This pin anchors the cylinder that lifts a demolition robot's arm to the turret. The cylinder pushes with up to 202 kN and swings slowly through a small angle.

Measured from the turret's middle plane: the cylinder's eye is 60 mm wide, with a greased bronze bush of 60 mm bore and its own nipple. On each side, after 0.5 mm of play, follows a boss 114.5 mm long, bored to 60 mm. It has a tapped M12 hole through to the bore, 87.75 mm from the middle. Then comes the wall, whose outer face is at 160 mm.

A box is bolted flat on the left wall and covers part of the hole, so nothing may stand out there. The pin must come out to the right for service and must not turn or wander. 50 a year.

Since a box covers one end, a head or nut is out. This is a plain pin, 320 mm long, flush with both walls and drawn out to the right. Plain ends would give a puller no hold, and the box is in the way of a drift from the left, so the right end has a central tapped hole, M16 and 30 mm deep.

It is held by the M12 holes that the bosses offer. Two turned grooves, 13 mm wide and 87.75 mm from the middle, take the tips of lock screws. They are 3 mm deep and lie well inside the bosses, away from the highest bending, which is in the middle of the eye.

At 59.92 mm the pin slides in its 60 mm bores. Two shear planes share 202 kN at 36 MPa. Bending, with the bosses bearing over their first 30 mm, is about 146 MPa, easy for 42CrMo4. The pin is turned and tapped, then induction-hardened and ground, because the bush swings on it in dust. Chamfers of 2 mm lead it through the five bores.

CAD program (CadQuery, mm):

```python
"""Anchor pin."""

import cadquery as cq

RUN = 0.08  # a pin or rod is so much under its bore
FLOAT = 0.5  # end float on each side of an eye or hub
LEAD = 1  # lead-in chamfer
HEAVY = dict(pin=60, eye_w=60)
LOCK_GROOVE_W = 13
LOCK_GROOVE_DEPTH = 3
PULL_M, PULL_DEPTH = 16, 30  # tapped hole for a puller
WALL_T = 15
WALL_GAP = 290

WALL_OUT = WALL_GAP / 2 + WALL_T


def inner_boss_length(pivot, gap):
    return (gap - pivot["eye_w"]) / 2 - FLOAT


def inner_lock_off(pivot, gap):
    return gap / 2 - inner_boss_length(pivot, gap) / 2


pivot = HEAVY
length = 2 * WALL_OUT
groove_off = inner_lock_off(HEAVY, WALL_GAP)

d, deep = pivot["pin"] - RUN, pivot["pin"] - 2 * LOCK_GROOVE_DEPTH
pin = cq.Workplane("XY").circle(d / 2).extrude(length / 2, both=True)
pin = pin.faces("<Z or >Z").edges().chamfer(2 * LEAD)
for z in (-groove_off, groove_off):
    groove = (
        cq.Workplane("XY", origin=(0, 0, z - LOCK_GROOVE_W / 2))
        .circle((d + 2) / 2)
        .circle(deep / 2)
        .extrude(LOCK_GROOVE_W)
    )
    pin = pin.cut(groove)
# the right end, clear of the box
pin = pin.faces(">Z").workplane(origin=(0, 0, 0)).hole(PULL_M, PULL_DEPTH)

result = pin
```
